- Carries the free end of a hand-turned roll and shrouds the fastening on the roll's tip, which turns with it.
- Datum: the roll's shoulder, outward positive.
- Roll: journal 14.95 diameter, ending at 16.5. A washer 17 across and 3 thick is clamped there under a screw head 10 across and 6 high, which ends at 25.5. The washer must keep the bush on, with a little end float.
- Plate: 0.75 to 15.75, with an upright slot 19.2 wide and a level exit 20 high.
- Pinch screw: flat tip of 5.5 at 8.25, bearing 9.5 above the axis with up to 3,500 N.
- The bush rises with the roll but must not spin. Hand oiling, dry workshop, about 30 rpm.
- 2,000 needed yearly.

The screw's position fixes the bearing. A land 16 long, starting 0.25 from the shoulder, has its middle at 8.25, right under the tip, so the load doesn't tip the bush. Pressure is 3,500/(15 × 16) = 15 MPa, easy for oiled phosphor bronze.

The land ends at 16.25, which leaves 0.25 to the washer as well. Beyond it the bore opens to 17.6, round the 17 mm washer. The bush is 26.5 long and ends 1.25 past the screw head, so nothing that turns stands out.

It is turned to 20 outside. Three flats, on both flanks and on top, are milled 17 long, just past the plate; the rest stays round. Where they overlap the recess the wall is 0.7, but no load reaches it. An oil hole of 2.5 enters the middle of the land at 45°, beside the screw.

CAD program (build123d, mm):

```python
"""Long top bush, about its middle, which lies 13.5 outward of the roll's shoulder; z points outward, y up and x to the rear."""

from math import cos, radians, sin
from build123d import *

EDGE = 0.5  # chamfer on turned ends
ROLL_L = 320
END_GAP = 0.75  # between the roll's shoulder and the plate
JOURNAL_D = 15
PLATE_T = 15
SPAN = ROLL_L + 2 * END_GAP
PLATE_X = (SPAN + PLATE_T) / 2
OUTER_X = SPAN / 2 + PLATE_T
BUSH_D = 20
BUSH_FLATS = 19
TOP_BUSH_PROUD = 11  # beyond the plate
BUSH_FLOAT = 0.25  # toward the roll's shoulder, and toward the end washer
LONG_BUSH_START = ROLL_L / 2 + BUSH_FLOAT  # it covers the whole journal, so that its screw bears on the middle of the bore
LONG_BUSH_L = OUTER_X + TOP_BUSH_PROUD - LONG_BUSH_START
LONG_BUSH_LAND = 2 * (PLATE_X - LONG_BUSH_START)
LONG_BUSH_FLATS_L = LONG_BUSH_LAND + 1
BUSH_RECESS_D, BUSH_RECESS_EDGE = 17.6, 0.2  # round the end washer and its screw
BUSH_OIL_HOLE_D, BUSH_OIL_ANGLE = 2.5, 45  # behind the pinch screw, where bush and slot form a trough


def polar(radius, angle):
    return radius * cos(radians(angle)), radius * sin(radians(angle))


def half_section(points, rounds=()):
    """Half the section of a turned piece, through (radius, z); rounds lists (corner, radius)."""
    with BuildSketch(Plane.XZ) as section:
        with BuildLine():
            Polyline(points, close=True)
        make_face()
        for corner, radius in rounds:
            fillet(section.vertices().sort_by_distance((*corner, 0))[0], radius)
    return section.sketch


def bush_bore(length, land):
    """(radius, z) along a top bush's bore from its right end; what the journal doesn't bear on is recessed."""
    r, recess, end = JOURNAL_D / 2, BUSH_RECESS_D / 2, length / 2
    if land == length:
        return [(r + EDGE, end), (r, end - EDGE)]
    return [(recess + BUSH_RECESS_EDGE, end), (recess, end - BUSH_RECESS_EDGE), (recess, land - end), (r, land - end)]


def bush_oil_mouth(length, land):
    """Where the oil hole enters a top bush, in the middle of its land."""
    return Plane((*polar(BUSH_D / 2, BUSH_OIL_ANGLE), (land - length) / 2), z_dir=polar(1, BUSH_OIL_ANGLE))


length = LONG_BUSH_L
land = LONG_BUSH_LAND
flats_l = LONG_BUSH_FLATS_L

r, outside, end = JOURNAL_D / 2, BUSH_D / 2, length / 2
with BuildPart() as bush:
    revolve(half_section([*bush_bore(length, land), (r, EDGE - end), (r + EDGE, -end), (outside - EDGE, -end),
                          (outside, EDGE - end), (outside, end - EDGE), (outside - EDGE, end)]), Axis.Z)
    # Flats on both flanks and on top
    with BuildSketch(Plane.XY.offset(-end)):
        with PolarLocations(BUSH_FLATS / 2, 3, angular_range=270):
            Rectangle(BUSH_D - BUSH_FLATS, BUSH_D / 2, align=(Align.MIN, Align.CENTER))
    extrude(amount=flats_l, mode=Mode.SUBTRACT)
    # Oil hole
    with Locations(bush_oil_mouth(length, land)):
        Hole(BUSH_OIL_HOLE_D / 2, outside)

result = bush.part
```
